Balls of 40.0 to 40.6 mm must be led from a four-pocket rotor into a duct toward a column; this part is the floor and the walls of that way. Heights count from the base's underside. The rotor turns about the vertical axis, counterclockwise seen from above, 70 mm in radius, from z = 70 to 92, and carries the balls' centres at a radius of 51.5 mm with up to 16 N of push. The column's mouth is 42.6 mm wide, on the centre plane, 114 mm ahead of the axis. A gearmotor drives the rotor from below: 37 mm across, 52.5 mm long with its terminals, with M3 holes on a 31 mm circle and a 12 mm pilot; the base's floor is at z = 3. Four posts carry the part at z = 50, at (±70, -88) and (±55.6, 66.3) from the axis. A roof plate at z = 94 is screwed to it. Dusty balls, indoors, 20,000 a year.

Each ball has to leave its pocket without a moving finger. I let the duct leave the balls' orbit on a tangent and stand a rail on its inner side. The rail's top is at z = 69, 1 mm under the rotor and just below the ball's middle, so it peels the ball off while the rotor still pushes.

The part is an ABS moulding with a 2 mm floor. The walls are 2.2 mm thick at the root, 42 mm high and drafted. At the balls' middle the ring's inner face lies at 72.6 mm, which leaves 0.8 mm beside the largest ball. The duct is about 42 mm wide at the balls' middle, slightly closer than the column's mouth.

With its face at floor level the motor would reach z = -2.5, through the base. A pot in the middle raises the face to z = 62 and leaves 6.5 mm below the terminals. Arms 9 mm wide reach out to the posts, and two bosses take the roof's screws.

The part in build123d (millimetres):

```python
"""Feeder pan. The floor on which the rotor sweeps the balls into the duct."""

import math
from build123d import *

WAY = 21.3  # half the width of the ball's way: close, so that the pushed queue can't zigzag and lock
DRAFT = 0.6
WALL = 2
BOSS_D = 6.4
PILOT_D = 2.3
CLEAR_D = 3.2
SCREW_GRIP = 9.5
FEED_Y = 114
POST_RING, POST_ANGLE = 86.5, 50
POSTS = [(s * x, y) for x, y in ((70, -88), (POST_RING * math.cos(math.radians(POST_ANGLE)), POST_RING * math.sin(math.radians(POST_ANGLE)))) for s in (-1, 1)]
PAN_Z, FLOOR_Z, PAN_TOP, PAN_WALL, PAN_FRONT = 50, 52, 94, 2.2, 4 - FEED_Y
ORBIT_R = 51.5
DUCT_AIM, DUCT_BEND_R = 100, 45
DUCT_ANGLE = math.degrees(math.asin(ORBIT_R / DUCT_AIM))
DUCT_TANGENT = DUCT_BEND_R * math.tan(math.radians(DUCT_ANGLE / 2))
DUCT_RUN = DUCT_AIM * math.cos(math.radians(DUCT_ANGLE)) - DUCT_TANGENT
DUCT_OFFSET = WAY - 0.4 + PAN_WALL / 2  # a little closer than the column's mouth
POT_R, POT_Z, RAIL_Z = 22, 64, 69
HOOD_RING = 77
HOOD_ANGLES = (175, 300)
FEED_MOTOR_PCD = 31


def polar(radius, angle, centre=(0, 0)):
    return (centre[0] + radius * math.cos(math.radians(angle)), centre[1] + radius * math.sin(math.radians(angle)))


def lean(height, angle=DRAFT):
    """How far a drafted wall moves over that height."""
    return height * math.tan(math.radians(angle))


def prism(outline, z0, z1, draft=DRAFT, edge=0):
    """The outline at z0, drawn to z1 and narrowing by the draft; edge rounds the far end."""
    face = outline.faces()[0]
    with BuildPart() as solid:
        extrude(face if face.normal_at().Z > 0 else -face, amount=abs(z1 - z0), taper=draft)
        if edge:
            fillet(solid.faces().sort_by(Axis.Z)[-1].edges(), edge)
        if z1 < z0:
            mirror(about=Plane.XY, mode=Mode.REPLACE)
    return solid.part.moved(Location((0, 0, z0)))


def peg(at, diameter, z0, z1, draft=DRAFT, edge=0):
    """A round boss or core pin: that diameter at z0, narrowing toward z1."""
    height, foot = abs(z1 - z0), (Align.CENTER, Align.CENTER, Align.MIN)
    with BuildPart(Plane((at[0], at[1], z0), x_dir=(1, 0, 0), z_dir=(0, 0, z1 - z0))) as solid:
        if draft:
            Cone(diameter / 2, diameter / 2 - lean(height, draft), height, align=foot)
        else:
            Cylinder(diameter / 2, height, align=foot)
        if edge:
            fillet(solid.faces().sort_by(Axis.Z)[-1 if z1 > z0 else 0].edges(), edge)
    return solid.part


def pilot(at, diameter, mouth, floor):
    """A drafted hole for a tapping screw, of that diameter where the screw grips."""
    return peg(at, diameter + lean(min(abs(floor - mouth), SCREW_GRIP)), mouth, floor)


def arc(centre, radius, start, end):
    return Edge.make_three_point_arc(*(polar(radius, a, centre) for a in (start, (start + end) / 2, end)))


def line(start, end):
    return Edge.make_line(start, end)


def rib(path, thickness, root, tip):
    """A wall along a chain of lines and arcs, that thick at its root."""
    return prism(Face(Wire(path).offset_2d(thickness / 2)), root, tip)


def duct_point(beside, along):
    """A place by the duct, which leaves the balls' orbit on a tangent; beside counts away from the rotor."""
    return polar(along, DUCT_ANGLE - 90, polar(ORBIT_R + beside, 180 + DUCT_ANGLE))


def duct_wall(beside, start):
    radius = DUCT_BEND_R - beside
    return [line(duct_point(beside, start), duct_point(beside, DUCT_RUN)), arc((-DUCT_BEND_R, -DUCT_AIM - DUCT_TANGENT), radius, DUCT_ANGLE, math.degrees(math.asin(4 / radius)))]


ring = ORBIT_R + DUCT_OFFSET
fork = math.sqrt(ring**2 - (ORBIT_R - DUCT_OFFSET) ** 2)
fork_angle = 180 + DUCT_ANGLE + math.degrees(math.asin(fork / ring)) - 360
with BuildPart() as pan:
    with BuildSketch(Plane.XY.offset(PAN_Z)):
        Circle(ring + 2.5)
        Polygon(duct_point(WAY + 4, 0), (-WAY - 4, PAN_FRONT), (WAY + 4, PAN_FRONT), (WAY + 4, -ring + 10), align=None)
        for at in POSTS + [polar(HOOD_RING, a) for a in HOOD_ANGLES]:
            with Locations((at[0] / 2, at[1] / 2)):
                SlotCenterToCenter(math.hypot(*at), 9, rotation=math.degrees(math.atan2(at[1], at[0])))
    extrude(amount=FLOOR_Z - PAN_Z)
    add(rib([arc((0, 0), ring, fork_angle + 0.5, 180 + DUCT_ANGLE), *duct_wall(DUCT_OFFSET, 0)], PAN_WALL, FLOOR_Z, PAN_TOP))
    add(rib(duct_wall(-DUCT_OFFSET, fork), PAN_WALL, FLOOR_Z, PAN_TOP))
    add(rib([line(duct_point(-DUCT_OFFSET, 0), duct_point(-DUCT_OFFSET, fork + 2))], PAN_WALL - 0.3, FLOOR_Z, RAIL_Z))  # peels the ball from its pocket
    add(peg((0, 0), 2 * POT_R, FLOOR_Z, POT_Z, 1, 1.5))
    add(peg((0, 0), 2 * (POT_R - WALL), PAN_Z, POT_Z - WALL, 1), mode=Mode.SUBTRACT)
    add(peg((0, 0), 12.2, POT_Z - WALL, POT_Z, 0), mode=Mode.SUBTRACT)
    add([peg(polar(FEED_MOTOR_PCD / 2, a), CLEAR_D, POT_Z - WALL, POT_Z, 0) for a in (0, 120, 240)], mode=Mode.SUBTRACT)
    for at in [polar(HOOD_RING, a) for a in HOOD_ANGLES]:
        add(peg(at, BOSS_D + 1, FLOOR_Z, PAN_TOP))
        add([peg(at, 4.2, PAN_Z, PAN_TOP - 11), pilot(at, PILOT_D, PAN_TOP, PAN_TOP - 11)], mode=Mode.SUBTRACT)
    add([peg(at, CLEAR_D, PAN_Z, FLOOR_Z, 0) for at in POSTS], mode=Mode.SUBTRACT)

result = pan.part
```
